This cover closes the left side of a machine's base, and comes off when the vacuum pump behind it has to be reached. Datum: the middle of the side's length, halfway between its two horizontal tubes.
- Cover the frame over its full 1300 mm length, from 255 mm below the datum to 261 mm above, where the deck's upper face lies.
- Tubes: 75 mm high, centred 217.5 mm above and below the datum. Each has M5 threads at 0 and 500 mm to either side.
- One person lifts the cover off by two push-in flush pulls, each for a 70 x 26 mm cut-out and 16 mm deep.
- No load but handling.
- Visible surface in a clean workshop; ten a year.

The cover carries nothing, so a flat sheet is enough: DC01, 1300 x 516 x 1.5 mm, laser-cut and powder-coated. Both long edges lie on tubes and are screwed to them, so it needs no folds to stay straight. It weighs 1.3 x 0.516 x 0.0015 x 7850 = 7.9 kg, which one person can lift.

Six 5.5 mm holes match the M5 threads. The upper edge reaches the deck's upper face and so hides the edge of the deck.

The pulls sit 325 mm either side of the middle and 105 mm above the datum. That is well above the sheet's centre, so it hangs upright in the hands. It is also below the upper tube, whose underside lies at 180 mm, so the 16 mm deep pulls have free space behind them.

The part in build123d (millimetres):

```python
"""Side panel, drawn lying flat about the datum: x runs along the side, y points up, and the face on z = 0 lies on the tubes."""

from build123d import *

UP = (0, 0, 1)
RIGHT = (1, 0, 0)
BACK = (0, 1, 0)
MIDDLE = ((0, 0),)
CUT = Mode.SUBTRACT
SHEET = 1.5  # covers and skins
CLEAR = {3: 3.4, 4: 4.5, 5: 5.5, 6: 6.6, 8: 9, 10: 11, 12: 14, 20: 22}
BASE_D = 1300
DECK_Z = 616
TUBE = 75
SILL_Z = 100
DECK_T = 6
RAIL_Z = DECK_Z - DECK_T - TUBE  # underside of the top rails
FRAME_ZS = (SILL_Z + TUBE / 2, RAIL_Z + TUBE / 2)
BAY_Z = sum(FRAME_ZS) / 2  # halfway between the tubes: the datum's height
SIDE_SCREW_YS = (-500, 0, 500)
PULL_YS, PULL_Z, PULL_W, PULL_H = (-325, 325), 105, 70, 26
PLANES = {"X": (Plane.YZ, 1), "Y": (Plane.XZ, -1), "Z": (Plane.XY, 1)}  # places across X are (y, z), across Y (x, z)


def across(axis, at):
    plane, sign = PLANES[axis]
    return plane.offset(sign * at)


def outline(points, plane=Plane.XY):
    """A closed sketch through corners (u, v) or (u, v, radius)."""
    with BuildSketch(plane, mode=Mode.PRIVATE) as sketch:
        Polygon(*[p[:2] for p in points], align=None)
        for u, v, r in (p for p in points if len(p) == 3):
            fillet(sketch.vertices().sort_by_distance((u, v, 0))[0], r)
    return sketch.sketch


def rectangle(w, h, r=0, about=(0, 0)):
    return [(about[0] + i * w / 2, about[1] + j * h / 2, r)[: 3 if r else 2] for i, j in ((-1, -1), (1, -1), (1, 1), (-1, 1))]


def prism(points, a, b, axis="Z", mode=Mode.ADD):
    extrude(outline(points, across(axis, min(a, b))), abs(b - a), dir={"X": RIGHT, "Y": BACK, "Z": UP}[axis], mode=mode)


def block(x0, x1, y0, y1, z0, z1, mode=Mode.ADD):
    with Locations(((x0 + x1) / 2, (y0 + y1) / 2, (z0 + z1) / 2)):
        Box(abs(x1 - x0), abs(y1 - y0), abs(z1 - z0), mode=mode)


def rod(d, a, b, at=MIDDLE, axis="Z", mode=Mode.ADD, place=Location()):
    with Locations([place * Location(across(axis, (a + b) / 2)) * Pos(u, v) for u, v in at]):
        Cylinder(d / 2, abs(b - a), mode=mode)


def drill(d, a, b, at=MIDDLE, axis="Z", place=Location()):
    rod(d, a, b, at, axis, CUT, place)


with BuildPart() as part:
    block(-BASE_D / 2, BASE_D / 2, SILL_Z - BAY_Z, DECK_Z - BAY_Z, 0, SHEET)
    drill(CLEAR[5], 0, SHEET, [(y, z - BAY_Z) for y in SIDE_SCREW_YS for z in FRAME_ZS])
    for y in PULL_YS:
        prism(rectangle(PULL_W, PULL_H, 3, (y, PULL_Z)), 0, SHEET, mode=CUT)

result = part.part
```
